- Carries two operating devices in a corner of a warehouse robot's body, behind a window in the 3 mm ABS shell.
- Datum: a point 450 from the robot's upright axis; x along the panel, y up, z outward.
- Window corners: (-87, -32), (97, -32), (97, 38), (-47, 38), rounded by 4. The shell's outside is at z = 21 in the middle, curves back towards both ends and leans in by 2.5°.
- Devices: standard 22 mm buttons at (-35, 1) and (19, 1), with nuts behind. A stop button's head stands 26 above its seat and must stay within 486 of the robot's axis.
- The shell is painted; no screws may show.
- Load: a hand striking the stop button, 250 N.
- 600 a year.

Buttons need a flat seat, but the shell is curved, so the panel is a recess with a flat floor. The floor's face lies at z = 3.5, about 18 deep in the middle. A stop button's head then ends at 29.5, some 481 from the robot's axis at its rim, inside the limit of 486.

No screws may show, so a flange reaches 6 mm past the window and is glued to the shell's inner face, whose curve and lean it follows. That curved, leaning flange, with 600 a year, speaks for injection moulding; ABS bonds well to an ABS shell.

Floor and walls are both 3.5 thick, for even cooling and to take the blow on the button. The walls have 2° of draft. The corner between them is rounded by 2 inside and 5.5 outside, which keeps the thickness. Two 22.3 holes take the buttons, and four upright slots fill the wide end.

CAD program (CadQuery, mm):

```python
"""Right button panel."""

from math import radians, tan
import cadquery as cq

BOND = 0.2  # glue line
BODY_L = 950  # the ends are arcs about the centre
SHELL_Z, SHELL_TOP = 55, 270
WALL = 3
DRAFT = 2.5  # the walls lean in to leave the forming tool
WINDOW_R = 4
BEZEL_DRAFT = 1
LAMP_R, LAMP_Z = 450, 140
PANEL_OUTLINE = [(-87, -32), (97, -32), (97, 38), (-47, 38)]
PANEL_WALL = 3.5
MOULD_DRAFT = 2
LAMP_REACH = 26
PANEL_LAP = 6
PANEL_R = 2  # between its floor and walls; one wall more behind it
BUTTONS = [(-35, 1), (19, 1)]
BUTTON_HOLE = 22.3
GRILLE, GRILLE_W, GRILLE_L = [(56 + 9 * k, 2) for k in range(4)], 4, 42

LEAN = tan(radians(DRAFT))


def lamp_skin(inset):
    """The body's round end, or what lies inset inside it, in the lamp's frame: y is up, z outward."""
    low = BODY_L / 2 - inset + SHELL_Z * LEAN
    high = low - SHELL_TOP * LEAN
    return (
        cq.Workplane("XY", origin=(0, -LAMP_Z, -LAMP_R))
        .polyline([(0, 0), (low, 0), (high, SHELL_TOP), (0, SHELL_TOP)])
        .close()
        .revolve(360, (0, 0, 0), (0, 1, 0))
    )


def drafted(outline, grow, z0, z1, draft=MOULD_DRAFT, r=0):
    """A window's outline, grown, that narrows from z0 to z1 by the mould's draft; r rounds its lower edge."""
    low_grow = grow - (z0 - z1) * tan(radians(draft))
    prism = (
        cq.Workplane("XY", origin=(0, 0, z1))
        .polyline(outline)
        .close()
        .offset2D(-WINDOW_R, "intersection")
        .offset2D(WINDOW_R + low_grow, "arc")
        .extrude(z0 - z1, taper=-draft)
    )
    if r:
        prism = prism.faces("<Z").edges().fillet(r)
    return prism


def panel_recess():
    return drafted(PANEL_OUTLINE, 0, LAMP_REACH, PANEL_WALL, r=PANEL_R)


def make_right_button_panel():
    buttons = cq.Workplane("XY").pushPoints(BUTTONS).circle(BUTTON_HOLE / 2).extrude(PANEL_WALL)
    grille = cq.Workplane("XY").pushPoints(GRILLE).slot2D(GRILLE_L, GRILLE_W, 90).extrude(PANEL_WALL)
    return (
        drafted(PANEL_OUTLINE, PANEL_LAP, LAMP_REACH, 0, BEZEL_DRAFT)
        .cut(lamp_skin(WALL + BOND + PANEL_WALL))
        .union(drafted(PANEL_OUTLINE, PANEL_WALL, LAMP_REACH, 0, r=PANEL_R + PANEL_WALL))
        .intersect(lamp_skin(WALL + BOND))
        .cut(panel_recess())
        .cut(buttons)
        .cut(grille)
    )


result = make_right_button_panel()
```
